Close the rear end of a robot joint over its circuit board. The cover comes off for service, is wiped with disinfectant and may be knocked from the side. Three joints per arm, 90 covers a year.

Datum: the joint's axis Z, with X toward the housing's side port.
- Housing rim: Ø116 outside, on a plane that slopes 25°, crosses the axis at Z 36 and is highest toward X. A foam gasket, 1.4 mm when squeezed, lies on it.
- Inside, the housing is Ø110.2 above Z 27.65 and Ø107, as cast, below.
- Three threaded posts end at Z 84.25, on a 48 mm radius at 20°, 140° and 260°. They take M3 x 6 cap screws.
- Board parts reach Z 73.5.

The sloping rim, deep screw pockets and inward tabs would make a mould complicated. Printed in PA12 and painted, the cap needs none.

It continues the housing's Ø116 with a 2.5 mm wall and closes at Z 101 with a 25 mm crown radius and a shallow dish. Three Ø10 bosses come down to the posts. Each screw head sits in a Ø6.2 pocket on a 2.5 mm floor, so the 6 mm screws get 3.5 mm of thread. The screws pull the cap against the posts, and these limit how far the gasket is squeezed.

The soft gasket can't take a side knock. Three tabs, 2 mm thick, reach 8 mm below the rim and pass it to the housing. Two run 0.3 mm from the machined wall. The third, on the low side, meets the cast wall and has 0.6 mm.

The model, in OpenSCAD:

```openscad
// Large cap.

$fn = 180;
eps = 0.01;

SPIGOT = 10;
SEAM_SLOPE = 25;
CAP_WALL = 2.5;
DISH_DEPTH = 1.2;
CAP_GASKET = 1.4;
TAB_ARC = 12;
TAB_THICK = 2;
TAB_LENGTH = 8;
RECESS = 2.9;
LIP = 1.5;
BOARD_THICK = 1.6;

r = 58;
out = 65.85;
seam = 36;
top = 101;
crown = 25;
dish = 31;
column = 48;
clock = 20;
wall = 4.5;
board_post = 35;
cap_post = 20;
gear_length = 40;
plate = 4;
stack = 24;
winding = 4;
bearing_width = 7;
CLEAR = 3.4;  // M3
column_r = 5;
bore = 6.2;

// The heights of the stack. Z runs from the output to the cap, X through the side port.
gear_face = -out + SPIGOT / 2;
gear_back = gear_face + gear_length;
web_face = gear_back + plate;
stack_start = web_face + 2 + winding;
stack_end = stack_start + stack;
wall_face = stack_end + winding + 2;
back = wall_face + bearing_width + LIP;
board = back + board_post;
board_top = board + BOARD_THICK;
cap_seat = board_top + cap_post;
stations = [for (a = [-60, 60, 180]) clock + a];  // the brake's screws and the cap's tabs
sunk = top - cap_seat - CAP_WALL;

// The arc that rounds corner p, on the way from a to b.
function fillet(a, p, b, radius) =
    let (
        u = (a - p) / norm(a - p),
        v = (b - p) / norm(b - p),
        half = acos(u * v) / 2,
        centre = p + (u + v) / norm(u + v) * radius / sin(half),
        first = p + u * radius / tan(half) - centre,
        start = atan2(first[1], first[0]),
        sweep = (cross(u, v) < 0 ? 1 : -1) * (180 - 2 * half),
        steps = ceil($fn * abs(sweep) / 360)
    )
    [for (i = [0 : steps])
        let (t = start + sweep * i / steps)
        centre + radius * [cos(t), sin(t)]];

module around(radius, count, z = 0, start = 0) {
    for (k = [0 : count - 1])
        rotate([0, 0, start + 360 * k / count])
            translate([radius, 0, z])
                children();
}

module cap_section(inset) {
    high = top - inset;
    low = seam - r - inset;
    side = [r - inset, low];
    shoulder = [r - inset, high];
    rim = [dish, high];
    floor_edge = [dish - 4, high - DISH_DEPTH];
    middle = [0, high - DISH_DEPTH];
    polygon(concat(
        [[0, low], side],
        fillet(side, shoulder, rim, crown - inset),
        fillet(shoulder, rim, floor_edge, 3),
        fillet(rim, floor_edge, middle, 6),
        [middle]
    ));
}

module shell() {
    difference() {
        rotate_extrude() cap_section(0);
        difference() {
            rotate_extrude() cap_section(CAP_WALL);
            around(column, 3, cap_seat, clock)
                cylinder(r = column_r, h = top);
        }
        // everything below the sloping seam and its gasket
        translate([0, 0, seam])
            rotate([0, -SEAM_SLOPE, 0])
                translate([-100, -100, CAP_GASKET - 200])
                    cube(200);
    }
}

// the tabs take a knock from the side into the housing, whose wall is milled above the motor and as cast beside it
module tab(angle) {
    rim = seam + r * cos(angle) * tan(SEAM_SLOPE);
    outside = r - (rim - TAB_LENGTH > back ? RECESS + 0.3 : wall + 0.6);
    rotate([0, 0, angle - TAB_ARC / 2])
        rotate_extrude(angle = TAB_ARC)
            polygon([
                [outside - TAB_THICK, rim - TAB_LENGTH],
                [outside - 1, rim - TAB_LENGTH],
                [outside, rim - TAB_LENGTH + 1],
                [outside, rim + 5],
                [r - 1, rim + 5],
                [r - 1, rim + 9],
                [outside - TAB_THICK, rim + 9]
            ]);
}

difference() {
    union() {
        shell();
        for (angle = stations) tab(angle);
    }
    around(column, 3, cap_seat, clock) {
        translate([0, 0, -eps])
            cylinder(d = CLEAR, h = sunk + CAP_WALL + 0.5);
        translate([0, 0, CAP_WALL])
            cylinder(d = bore, h = sunk + 0.5);
    }
}
```
